This is the last, closed piece in a row of bellows that curls a finger by air pressure. It sits over the finger's end joint, on the cloth of a glove.

Requirements:
- It spans a 7 mm gap between two clips on the cloth. The cloth keeps its length, so the piece bends about a line 1 mm above it. The bellows' axis is 9.5 mm above the cloth.
- Bending range 0 to 30°. With the air off it should rest at 9°.
- At 110 kPa the air must give at least 0.12 N m, before the material's own spring. It also sees 130 kPa and -65 kPa.
- Rear: joins airtight to a TPU spigot, 10.6 mm across and 4.3 mm long. That joint lies under a clip's hoop.
- Front: a hoop 6 mm long and 11.6 mm across inside holds the neck. Behind it is a pocket, 11.4 mm wide or more at its foot over its first 2.3 mm, where the end must be caught.
- Skin contact and sweat.
- 100,000 a year.

From straight to 30° the axis must grow by 8.5 mm × 0.524 = 4.5 mm. Three round folds in the gap give that length. Crests of 17 mm and necks of 11.8 mm have a mean section of 150 mm², taken to the middle of the 0.6 mm wall. At 110 kPa and an arm of 8.5 mm that makes 0.14 N m. The crests stay 1 mm clear of the cloth.

The piece is injection moulded in polyether TPU of 75 Shore A, already bent by 9°, so it rests in that pose without preload. The core leaves through the rear cuff. Its 15.8 mm crests stretch the 10.6 mm bore by 49 %, which this soft grade allows.

The cuff is 4.2 mm long and laps over the spigot for a weld. The front neck is thicker, 1.2 mm, because a hoop pinches it. It ends in a closed wall of 1.3 mm and a square bead, 10.8 mm wide and 2 mm thick, whose corners catch behind the hoop. The life of the folds is still to be tested.

The model, in CadQuery:

```python
"""Tip bellows.

The origin is on the bellows' axis, 9.5 above the cloth and 0.35 inside the front face of the rear clip.
x points toward the fingertip, z away from the cloth. The clips are called blocks here.
"""

import math
import cadquery as cq

DRAFT = 1
LEAD_IN = 0.3
COLLAR_L = 6
AXIS_Z, PIVOT_Z = 9.5, 1
CREST_D, NECK_D, FOLD_WALL, CREST_R, VALLEY_R = 17, 11.8, 0.6, 0.9, 0.35  # a neck stretches by less than half as the core's crests pass through it
CUFF_L, BEAD_W, BEAD_L, BEAD_R = 4.2, 10.8, 2, 1.5  # each bellows' spigot is welded into the next one's cuff; the closed tip has a square bead
SHORT = 3  # folds
GAP = 7  # the cloth between two blocks, which keeps its length
CURL = 9


def fold_places(folds, curl):
    """Valleys and crests in turn, between two blocks that stand at that angle."""
    radius = (GAP / 2 + VALLEY_R) / math.tan(math.radians(curl / 2)) + AXIS_Z - PIVOT_Z
    return [
        cq.Location((0, 0, -radius)) * cq.Location((0, 0, 0), (0, 1, 0), curl * k / (2 * folds)) * cq.Location((0, 0, radius))
        for k in range(2 * folds + 1)
    ]


def fold_body(places, inset):
    """A run of folds, outside or, inset by its wall, inside: round valleys and crests, and flanks between them."""
    step, rise = cq.Vector(places[1].toTuple()[0]).Length, (CREST_D - NECK_D) / 2 - CREST_R - VALLEY_R
    flank = math.atan2(rise, step) + math.asin((CREST_R + VALLEY_R) / math.hypot(rise, step))
    faces, rims = [], []
    for k, at in enumerate(places):
        back, ahead = flank * (k > 0), flank * (k < len(places) - 1)
        if k % 2:
            center, r, side = CREST_D / 2 - CREST_R, CREST_R - inset, 1
        else:
            center, r, side = NECK_D / 2 + VALLEY_R, VALLEY_R + inset, -1
        start, middle, end = [
            (r * math.sin(a), center + side * r * math.cos(a)) for a in (-back, (ahead - back) / 2, ahead)
        ]
        ring = (
            cq.Workplane("XY")
            .moveTo(start[0], 0)
            .lineTo(*start)
            .threePointArc(middle, end)
            .lineTo(end[0], 0)
            .close()
            .revolve(360, (0, 0, 0), (1, 0, 0))
        )
        faces.append(ring.faces("%TORUS").val().moved(at))
        for x, radius in (start, end):
            circle = cq.Edge.makeCircle(radius, cq.Vector(0, 0, 0), cq.Vector(0, 0, 1))
            rims.append(circle.moved(at * cq.Location(cq.Plane.named("YZ", (x, 0, 0)))))
    faces += [cq.Face.makeRuledSurface(a, b) for a, b in zip(rims[1::2], rims[2::2])]
    faces += [cq.Face.makeFromWires(cq.Wire.assembleEdges([rim])) for rim in (rims[0], rims[-1])]
    return cq.Solid.makeSolid(cq.Shell.makeShell(faces)).fix()


CUFF_BORE, SPIGOT_BORE, NECK_L = NECK_D - 2 * FOLD_WALL, NECK_D - 4 * FOLD_WALL, COLLAR_L - 2 * VALLEY_R


def make_bead(x):
    """A square whose corners catch behind the front clip's hoop. Top and bottom have draft."""
    half, lean = BEAD_W / 2, BEAD_W / 2 * math.tan(math.radians(DRAFT))
    return (
        cq.Workplane("YZ", origin=(x, 0, 0))
        .polyline([(0, -half), (half, lean - half), (half, half - lean), (0, half), (-half, half - lean), (-half, lean - half)])
        .close()
        .extrude(BEAD_L)
        .edges("|X and (<Y or >Y)")
        .fillet(BEAD_R)
    )


def bellows_room(places):
    """The inside, which one core forms; it leaves through the cuff."""
    reach = NECK_L + VALLEY_R + BEAD_L / 2
    front = (
        cq.Workplane("XY")
        .polyline([(0, 0), (reach, 0), (reach, SPIGOT_BORE / 2), (FOLD_WALL, SPIGOT_BORE / 2), (0, CUFF_BORE / 2)])
        .close()
        .revolve(360, (0, 0, 0), (1, 0, 0))
    )
    return (
        cq.Workplane("YZ")
        .circle(CUFF_BORE / 2)
        .extrude(-CUFF_L)
        .union(cq.Workplane(obj=fold_body(places, FOLD_WALL)))
        .union(cq.Workplane(obj=front.val().moved(places[-1])))
    )


def make_bellows(folds, curl):
    """A cuff, a run of folds, and a closed neck with a bead."""
    places, bead = fold_places(folds, curl), NECK_L + VALLEY_R + LEAD_IN
    front = cq.Workplane("YZ").circle(NECK_D / 2).extrude(bead).union(make_bead(bead))
    return (
        cq.Workplane("YZ")
        .circle(NECK_D / 2)
        .extrude(-CUFF_L)
        .union(cq.Workplane(obj=fold_body(places, 0)))
        .union(cq.Workplane(obj=front.val().moved(places[-1])))
        .cut(bellows_room(places))
    )


result = make_bellows(SHORT, CURL)
```
